The pedal arm of a stepper is a rectangular tube, 40 mm wide, 25 mm high and 1.8 mm in wall, and this part closes its rear end and steadies the two heel corners of the plastic pedal above. With the arm's top face as the datum, the pedal's deck has its underside 11 mm higher, and two ribs run lengthwise under it down to the top face, their outer sides 17.9 mm from the centre line; the pedal's rear wall is 8 mm behind the tube's end, or 6 mm just under the deck, and 4 mm behind that end its corners leave 53 mm each side, narrowing to 49 mm under the deck. Inside the tube, a 4.2 mm screw stands up from the floor, its axis 15 mm ahead of the tube's end. The floor tube needs everything to stay within 8 mm of the arm's underside, the foot's main load goes straight into the arm, and 200,000 are made a year.

One TPE moulding does both jobs: a hollow spigot holds it in the tube, and a flange 4 mm thick spreads into two wings.

The spigot is 12 mm long, which stops it 0.9 mm short of the screw, and slightly smaller than the tube's inside. Eight narrow ribs on it stand 0.3 mm proud of the tube's inner faces, so they take up the tube's tolerance with little push. They taper off toward the tip to start easily.

The wings rise to the deck's underside and meet it from about 23 to 43 mm each side of the centre line, under the heel's corners. Between them a notch goes down to the arm's top face and clears the pedal's ribs by 0.9 mm a side. Below, the flange ends 4 mm under the arm and its lower corners are well rounded, which keeps it off the floor tube.

Soft wings only steady the corners. How far they give under a heel set right on the edge has to be tested.

The part in CadQuery (millimetres):

```python
"""Arm plug. Shuts the arm's end. Its wings prop the corners of the pedal's heel, and the pedal's long ribs lie between them.

The origin is the middle of the tube's end: +Z points to the rear and +Y up.
ARM_TOP, DECK and WING_FOOT are heights from a line 8 mm below the arm's top face.
"""

import cadquery as cq

ARM_W = 40
ARM_H = 25
ARM_WALL = 1.8
ARM_TOP = 8
WING_T, WING_FOOT, WING_X, WING_FLARE, WING_TOP_X = 4, -21, 33, 18, 46  # the arm plug's flange, which flares up to the heel
PEDAL_WALL = 3
DECK = 22
RIB_T = 1.8
RIB_X = 17
LAND = 3
SQUEEZE = 0.3


def grip_ribs(w, h, spread):
    """Eight narrow ribs below z = 0, which hold a plug in a tube of w x h inside."""
    ribs = cq.Workplane("XY")
    for dx, dy, rib_w, rib_h in [
        (spread, h - 1, 1.5, 1 + 2 * SQUEEZE),
        (w - 1, spread * h / w, 1 + 2 * SQUEEZE, 1.5),
    ]:
        land = cq.Workplane("XY").rarray(dx, dy, 2, 2).rect(rib_w, rib_h).extrude(-LAND)
        lead = (
            cq.Workplane("XY", origin=(0, 0, -LAND))
            .rarray(dx, dy, 2, 2)
            .rect(rib_w, rib_h)
            .extrude(-LAND, taper=6)
        )
        ribs = ribs.add(land.union(lead))
    return ribs.combine()


def rounded_rect(w, h, r):
    return cq.Sketch().rect(w, h).vertices().fillet(r)


w, h, under, notch = ARM_W - 2 * ARM_WALL, ARM_H - 2 * ARM_WALL, DECK - PEDAL_WALL, RIB_X + RIB_T
side = [(WING_X, WING_FOOT), (WING_X + WING_FLARE, WING_FOOT + WING_FLARE), (WING_TOP_X, under), (notch + 2, under), (notch, ARM_TOP)]
points = [(x, z + ARM_H / 2 - ARM_TOP) for x, z in side + [(-x, z) for x, z in side[::-1]]]

outline = (
    cq.Sketch()
    .polygon(points + points[:1])
    .vertices("<Y or <X or >X")
    .fillet(8)
    .reset()
    .vertices(">Y")
    .fillet(3)
)
flange = cq.Workplane("XY").placeSketch(outline).extrude(WING_T, taper=2)
body = cq.Workplane("XY").placeSketch(rounded_rect(w - 0.3, h - 0.3, 3)).extrude(-12, taper=1)
hollow = (
    cq.Workplane("XY", origin=(0, 0, -12))
    .placeSketch(rounded_rect(w - 4.4, h - 4.4, 1.5))
    .extrude(12, taper=1)
)

result = flange.union(body).union(grip_ribs(w, h, 20)).cut(hollow)
```
